Between the two arms of our camera gimbal a bare metal bridge shows from above, and grit and rain reach the pan bearing. Cover it, up to the UAV's belly.

Heights are above the tilt axis; radii are from the pan axis. The bridge's underside is at 98 and its top at 112; it is 56 wide and runs 75 to each side. It has an M3 thread 52 out on each side. On it stands the pan shaft's flange, 25 in radius and 5 high. The arms and their covers begin 75 out, on both sides. The camera ball below has a radius of 96.

The belly has a hole of 116 diameter round the pan axis. The skin there lies at 126 at the rear edge of the hole and 141 at the front. The cover turns endlessly with the head, and the head may sway 2 mm on its dampers. Some cooling air must still get in through the hole. 24 a year.

Nothing loads this cover except air, so it can be thin: laser-sintered PA12, painted.

It is a round plate, 2.5 thick and 166 across, that lies on the bridge. Its middle is open to a radius of 26, 1 clear of the shaft's flange. Two flat cuts, 74.6 from the axis, leave 0.4 to the arms. At the front and rear a skirt of 1.5 hangs down to 97 and hides the bridge's edges, far from the ball.

A round wall, 110 across and 1.5 thick, rises to 129. It stands between the weather and the bearing. As it is round, it can turn without end in the belly's hole, with 3 mm of room for the sway. Air enters through that gap and at the front, where the wall ends 12 below the hole's edge.

Two M3 screws hold the crown, on flat seats that notch the round wall. Four small screw heads are printed on the skirt.

The model, in FreeCAD:

```python
"""Yoke crown."""

import math

import FreeCAD as App
import Part
from FreeCAD import Vector

SIDES = (1, -1)  # right, left
SEAM = 0.4  # gap to each arm
YOKE_IN = 75
BRIDGE_Z = (98, 112)
CROWN_R = 83
CROWN_SCREWS = [(0, s * 52) for s in SIDES]
CROWN_HEADS = [turn + s * 23 for turn in (0, 180) for s in SIDES]


def block(x0, x1, y0, y1, z0, z1):
    corner = Vector(min(x0, x1), min(y0, y1), min(z0, z1))
    return Part.makeBox(abs(x1 - x0), abs(y1 - y0), abs(z1 - z0), corner)


def peg(x, y, d, z0, z1):
    """A cylinder along Z."""
    return Part.makeCylinder(d / 2, z1 - z0, Vector(x, y, z0))


def outline(corners):
    """A line through corners (radius, z) in the XZ plane."""
    return Part.makePolygon([Vector(r, 0, h) for r, h in corners])


def rotor(wire):
    """The solid that a closed profile in the XZ plane sweeps about Z."""
    solid = Part.Face(wire).revolve(Vector(0, 0, 0), Vector(0, 0, 1), 360)
    if solid.Volume < 0:
        solid.reverse()
    return solid


def screw_head(at):
    """The head of a cover's screw; printed with the cover"""
    head = rotor(outline([(0, -0.2), (0.8, -0.2), (0.8, 0.7), (1.5, 0.7), (2.2, 0.2), (2.2, -0.7), (0, -0.7), (0, -0.2)]))
    return head.transformed(at.toMatrix())


z = BRIDGE_Z[1]
top = z + 2.5
round_r = 2  # outer top edge

profile = outline([
    (CROWN_R - round_r, top),
    (55, top),
    (55, z + 17),
    (53.5, z + 17),
    (53.5, top),
    (26, top),
    (26, z),
    (CROWN_R - 1.5, z),
    (CROWN_R - 1.5, z - 15),
    (CROWN_R, z - 15),
    (CROWN_R, top - round_r),
])
mid = round_r * math.sqrt(0.5)
arc = Part.Arc(
    Vector(CROWN_R, 0, top - round_r),
    Vector(CROWN_R - round_r + mid, 0, top - round_r + mid),
    Vector(CROWN_R - round_r, 0, top),
).toShape()
crown = rotor(Part.Wire(profile.Edges + [arc]))

outward = App.Placement(Vector(CROWN_R, 0, z - 6), App.Rotation(Vector(0, 1, 0), 90))
heads = []
for turn in CROWN_HEADS:
    around = App.Placement(Vector(0, 0, 0), App.Rotation(Vector(0, 0, 1), turn))
    heads.append(screw_head(around * outward))
crown = crown.multiFuse(heads).removeSplitter()

for s in SIDES:
    crown = crown.cut(block(-100, 100, s * (YOKE_IN - SEAM), s * 100, 0, 200))
for x, y in CROWN_SCREWS:
    crown = crown.cut(peg(x, y, 7, top, z + 20))
for x, y in CROWN_SCREWS:
    crown = crown.cut(peg(x, y, 3.4, z - 1, z + 20))

result = crown.removeSplitter()
Part.show(result)
```
